This wall parts a substation's 11 kV room from its transformer room. In mm, x runs from its rear edge to the front wall, z up from the foundation.

The floor is at z = 155, the removable roof at 2,370. Two other partitions join at x = 0. In front it must close a hollow post (z = 160 to 2,260) and the hollow rail above; their front sheets begin at x = 1,622. The base beam's top, z = 160, starts at x = 1,560.

Through it pass:
- three 24 mm cables, 33 A, rising, at x = 210, 420, 630, z = 888
- an upright earth bar, 40 x 10, at x = 42, z = 420
- control cables in a 32 mm grommet at x = 835, z = 2,180

It carries a cable bracket (x = 420, z = 1,400), an earth-bar post (x = 235, z = 420), and on 4.8 mm screws two lamps (x = 390/760, 990/1,360, z = 2,100), a thermostat (x = 1,130/1,220, z = 2,000) and a heater (x = 1,380/1,470, z = 360).

300 a year.

The wall carries only cables and light fittings, so 2 mm DC01 sheet is enough, laser-cut with all its openings and folded. A flange at floor and at ceiling reaches 31 mm from the wall's far face. The lower one is welded to the floor, and both keep the lower and upper edges straight.

The flanges end at x = 1,558, 2 mm before the base beam. From there the flat sheet runs on to x = 1,622 and fills the post and the rail, so only narrow gaps are left between the rooms. Its foot passes 1 mm above the beam, and a notch from z = 2,259.5 to 2,268 clears the rail's lower flange and its bend.

Each 11 kV cable has its own 50 mm hole for a grommet, with 13 mm round the cable, as it crosses at a slope. A closed steel ring round one phase is harmless at 33 A.

The earth bar's slot, 44 x 14 mm, leaves 2 mm all round. The fittings' screws cut their own threads in 3.8 mm holes.

The part in OpenSCAD (millimetres):

```openscad
// MV partition.

$fn = 96;

TAPPING_PILOT = 3.8;
WIDTH = 2700;
BASE_H = 160;
DOOR_H = 2100;
RAIL_H = 110;
EAVE_Z = BASE_H + DOOR_H + RAIL_H;
CORNER_END = 150;
MID_POST = 110;
END_FRONT_LEAF = 1420;
SPINE_Y = -WIDTH / 2 + CORNER_END + END_FRONT_LEAF + MID_POST / 2;  // end posts and long partition
FRAME_T = 3;
SKIN_T = 2;
FLOOR_T = 3;
FRAME_R = 5;
INNER_R = 4;
FRAME_BEND = FRAME_T + FRAME_R;
FLANGE = 30;  // of partitions and cabinet sides
BEAM_W = 65;
BEAM_T = 8;
JOIST_TOP = BASE_H - BEAM_T;
FLOOR_Z = JOIST_TOP + FLOOR_T;
MV_FRONT = -710;
POLE_YS = row(3, 210, 565);  // behind the cubicle's front
MV_CABLE_Z = 840;
MV_GROMMET = 50;
MV_CABLE_RISE = 48;
EARTH_Z = 420;
EARTH_W = 40;
EARTH_T = 10;
AUX_HOLE = 32;
MV_AUX_HOLE = [-560, 2180];
THERMOSTAT_AT = [-900, 2000];  // y and z on the MV partition
HEATER_AT = [-1150, 360];
UNIT_SCREWS = 90;
LAMP_YS = [-300, -900];  // transformer and MV room
LAMP_Z = 2100;
LAMP_SCREWS = 370;
MV_D = 940;
EARTH_STRAP_T = 8;
EARTH_LINK_Y = MV_FRONT + MV_D + EARTH_STRAP_T;  // the face of the MV earth bar

function row(count, pitch, middle = 0) =
    [for (k = [0 : count - 1]) middle + (k - (count - 1) / 2) * pitch];

module circles(places, diameter) {
    for (p = places) translate(p) circle(d = diameter);
}

module block(x0, x1, y0, y1, z0, z1) {
    translate([x0, y0, z0]) cube([x1 - x0, y1 - y0, z1 - z0]);
}

// Rounded outline about the bend centres, running on past the flanges' edges.
module bend_outline(radius) {
    bend = SKIN_T + INNER_R;
    y = -SKIN_T / 2 + bend;
    hull()
        for (u = [y, y + FLANGE], z = [FLOOR_Z + bend, EAVE_Z - bend])
            translate([u, z]) circle(radius);
}

// Section of the bent sheet, in y and z.
module folded() {
    intersection() {
        difference() {
            bend_outline(INNER_R + SKIN_T);
            bend_outline(INNER_R);
        }
        translate([-SKIN_T / 2, FLOOR_Z])
            square([FLANGE + SKIN_T / 2, EAVE_Z - FLOOR_Z]);
    }
}

// Along x from 0 to the outer wall, flanged at floor and ceiling toward one side; its end fills the post and the top rail.
module partition(length) {
    face = SKIN_T / 2;
    foot = FLOOR_Z + SKIN_T + INNER_R;
    post = length - BEAM_W - 2;
    translate([FLANGE + 2, 0, 0])
        rotate([90, 0, 90])
            linear_extrude(post - FLANGE - 2) folded();
    block(0, post, -face, face, foot, EAVE_Z - FRAME_BEND);
    block(post, length - FRAME_T, -face, face, foot, BASE_H + DOOR_H - 0.5);
    block(post, length - FRAME_T, -face, face, BASE_H + DOOR_H + FRAME_BEND, EAVE_Z - FRAME_BEND);
}

module earth_slot(place) {
    translate(place) square([EARTH_T + 4, EARTH_W + 4], center = true);
}

// All openings in the web, in x and z.
module openings() {
    circles([for (y = POLE_YS) [SPINE_Y - MV_FRONT - y, MV_CABLE_Z + MV_CABLE_RISE]], MV_GROMMET);
    circles([[SPINE_Y - MV_AUX_HOLE[0], MV_AUX_HOLE[1]]], AUX_HOLE);
    earth_slot([SPINE_Y - EARTH_LINK_Y + EARTH_T / 2, EARTH_Z]);
    circles([for (at = [THERMOSTAT_AT, HEATER_AT], x = row(2, UNIT_SCREWS, SPINE_Y - at[0])) [x, at[1]]], TAPPING_PILOT);
    circles([for (y = LAMP_YS, x = row(2, LAMP_SCREWS, SPINE_Y - y)) [x, LAMP_Z]], TAPPING_PILOT);
}

difference() {
    partition(WIDTH / 2 + SPINE_Y);
    rotate([90, 0, 0])
        linear_extrude(2 * SKIN_T, center = true) openings();
}
```
